Please design the rear guide for tuners (80 long, 72 wide, 14.5 high) riding a 1.5 mm belt on a flat bed. Heights are from the bed; x is from the frame's left end, and work enters from the right.

The guiding face lies 37 mm behind the belt's middle. A 15 mm wide member under the bed has M5 threads at x = 15, 370, 660, 900 and 1120. On the right the member ends at x = 1160 and the bed at x = 1175. Left of x = -25 a deck sheet closes in at 8.5 mm height; on the right there is room to x = 1230.

Through it pass 6 mm stop pins at x = 250, 454 and 955, height 6. Seven sensors sit at x = 57, 198, 285, 492, 747, 865 and 1175: bodies 18 mm wide, reaching 7.5 mm below their lugs, with M3 screws 14 mm each side. They must face the tuner's wall within 4 mm. An entry hood needs two M4 threads behind, at x = 1095 and 1205, height 4.5.

Pushers press tuners against the guide with 39 N at x = 295 and 499. Two a year.

Flat 6061 bar, 15 × 12 mm, matches the member below and is sawn to 1,252 mm, then milled, drilled and anodised. At 12 mm it guides most of the tuner's side and leaves its top clear.

At the entry the inner face is cut back 4 mm over the last 15 mm, so a tuner set down slightly askew finds its way in.

Seven notches, 19 mm wide and 8 mm deep, let the sensors sink until they look straight at the tuner's wall. Their M3 threads stand beside the notches. The pins get 6.6 mm holes. Five countersunk M5 screws leave the top flat.

The notches leave only 4 mm of height, so I check the one opposite the second pusher. Between screws 290 mm apart, 39 N gives 39 × 129 × 161 / 290 = 2,800 N mm. On 4 × 15²/6 = 150 mm³ that is 19 MPa. The bed also supports the rail from below, as far as x = 1175.

The last notch lies over the bed's end, so I check it for a hand that leans on the rail's tip. With 100 N, 62.5 mm from the notch's left edge, the moment is 6,250 N mm. On 15 × 4²/6 = 40 mm³ that is 156 MPa, and 6061-T6 yields at about 240 MPa.

The model, in OpenSCAD:

```openscad
// Back guide rail.
//
// x runs from the frame's left end and z from the bed; y runs backward from the rail's own middle, 44.5 mm behind the belt's.

$fn = 96;
eps = 0.01;

// M3, M4 and M5 screws
TAP_3 = 3;
TAP_4 = 4;
PITCH_4 = 0.7;
CORE_4 = 3.3;
CLEAR_5 = 5.5;
SINK_5 = 2.24 * 5;  // takes an ISO 10642 head

ROLLER_D = 50;
ROLLER_Z = 75;
BED_Z = ROLLER_Z + ROLLER_D / 2;
MEMBER_W = 15;
RAIL_H = 12;
RAIL_X = [-24, 1228];
RAIL_LEAD = [15, 4];
RAIL_SCREW_X = [15, 370, 660, 900, 1120];
STOP_X = [250, 454, 955];
PIN_Z = BED_Z + 6;
PIN_D = 6;
SENSOR_X = [57, 198, 285, 492, 747, 865, 1175];  // the sensors' middles
SENSOR_SCREW = 14;  // how far their screws lie to each side
SENSOR_W = 18;
SENSOR_SUNK = 7.5;
SENSOR_NOTCH = [SENSOR_W + 1, SENSOR_SUNK + 0.5];
HOOD_SCREW_X = [1095, 1205];
HOOD_SCREW_Z = BED_Z + 4.5;
HOOD_THREAD = 8;


// Clearance hole down through the rail for a sunk screw.
module sunk_hole(d, sink) {
    depth = (sink - d / 2) / 2;
    translate([0, 0, -eps])
        cylinder(d = d, h = RAIL_H + 2 * eps);
    translate([0, 0, RAIL_H - depth])
        cylinder(r1 = d / 4, r2 = sink / 2 + eps, h = depth + eps);
}

// Blind tapped hole from the origin along z, with a drill point.
module tapped_hole(tap, core, pitch, thread) {
    depth = ceil(thread + 3 * pitch);
    rotate_extrude()
        polygon([
            [0, -eps],
            [tap / 2, -eps],
            [tap / 2, thread],
            [core / 2, thread],
            [core / 2, depth],
            [0, depth + 0.3 * core]
        ]);
}

module rail_blank() {
    inner = -MEMBER_W / 2;
    linear_extrude(RAIL_H)
        polygon([
            [RAIL_X[0], inner],
            [RAIL_X[1] - RAIL_LEAD[0], inner],  // lead-in for the work
            [RAIL_X[1], inner + RAIL_LEAD[1]],
            [RAIL_X[1], MEMBER_W / 2],
            [RAIL_X[0], MEMBER_W / 2]
        ]);
}

difference() {
    rail_blank();

    // sensor notches
    for (x = SENSOR_X)
        translate([x - SENSOR_NOTCH[0] / 2, -MEMBER_W / 2 - eps, RAIL_H - SENSOR_NOTCH[1]])
            cube([SENSOR_NOTCH[0], MEMBER_W + 2 * eps, SENSOR_NOTCH[1] + eps]);

    // rail screws
    for (x = RAIL_SCREW_X)
        translate([x, 0, 0])
            sunk_hole(CLEAR_5, SINK_5);

    // stop pins
    for (x = STOP_X)
        translate([x, MEMBER_W / 2 + eps, PIN_Z - BED_Z])
            rotate([90, 0, 0])
                cylinder(d = PIN_D + 0.6, h = MEMBER_W + 2 * eps);

    // hood screws
    for (x = HOOD_SCREW_X)
        translate([x, MEMBER_W / 2, HOOD_SCREW_Z - BED_Z])
            rotate([90, 0, 0])
                tapped_hole(TAP_4, CORE_4, PITCH_4, HOOD_THREAD);

    // sensor screws, tapped right through
    for (at = SENSOR_X, side = [-1, 1])
        translate([at + side * SENSOR_SCREW, 0, -eps])
            cylinder(d = TAP_3, h = RAIL_H + 2 * eps);
}
```
